The fenders of our tracked carrier are 3 mm steel sheet and reach about 200 mm out from the hull with nothing under their outer edge. That edge needs stiffening and closing, on both sides of the machine, so 100 pieces a year.

Seen from the side, with the front bend of the fender's top face as datum, the top runs level for 980 mm to the rear bend. In front it falls to a tip 150 mm ahead and 85 mm below; behind, to a tip 42 mm past the rear bend and 67 mm below. The bends have an inside radius of 4 mm. The fender's edge is straight and stands 397 mm from the machine's centreline; the finished width may not pass 400 mm. The track's edge runs 61 mm below the level top at its highest and drops away before both bends, and it throws mud and stones.

With only 3 mm of width to use, the stiffener has to be a flat strip on edge. I cut it by laser from 3 mm S235 and weld it to the fender's edge, flush with the top. It needs no bend, and being flat it fits left and right alike.

Along the level part it is 22 mm deep, but for the last 38 mm before the front bend and the last 22 mm before the rear one, where it deepens to about 36 and 39 mm. Standing up, that strip is (22/3)² = 54 times as stiff as the same strip lying flat. It also stays at least 39 mm above the track's edge, as the track has dropped away where the strip is deeper, so mud can drop out and the track can flap a little.

The top outline follows the fender, with 7 mm radii at the two bends: 4 mm inside plus the sheet. Toward both tips the strip tapers away.

The model, in FreeCAD:

```python
"""Fender skirt, seen from the side: X runs to the machine's rear, Y up. The front bend of the fender's top face lies at X = -450, Y = 500."""

import FreeCAD as App
import Part
from FreeCAD import Vector

SKIN_T, BOX_T, HULL_T = 1.5, 2, 3  # covers; box frame and brackets; hull and fenders
BEND_R = {SKIN_T: 1.5, BOX_T: 2, HULL_T: 4}  # inside radius for each thickness
DECK_Z = 500
NOSE_Y, NOSE_Z, BROW_Y = -600, 415, -450  # the fender's front tip (NOSE) and front bend (BROW)
FENDER_REAR = 530
FENDER_TIP = (572, 433)
SKIRT_DEPTH = 22
FENDER_LINE = [FENDER_TIP, (FENDER_REAR, DECK_Z), (BROW_Y, DECK_Z), (NOSE_Y, NOSE_Z)]

low = DECK_Z - SKIRT_DEPTH
outline = FENDER_LINE + [
    (NOSE_Y + 2, NOSE_Z - 4),
    (NOSE_Y + 14, NOSE_Z - 4),
    (BROW_Y + 38, low),
    (FENDER_REAR - 22, low),
    (FENDER_TIP[0] - 6, FENDER_TIP[1] - 3),
]
wire = Part.makePolygon([Vector(x, y, 0) for x, y in outline + outline[:1]])
skirt = Part.Face(wire).extrude(Vector(0, 0, HULL_T))

# the upright edges at the two ends of the top face
bends = [
    e for e in skirt.Edges
    if abs(e.CenterOfMass.y - DECK_Z) < 0.01 and abs(e.CenterOfMass.z - HULL_T / 2) < 0.01
]
skirt = skirt.makeFillet(BEND_R[HULL_T] + HULL_T, bends)

result = skirt
Part.show(result)
```
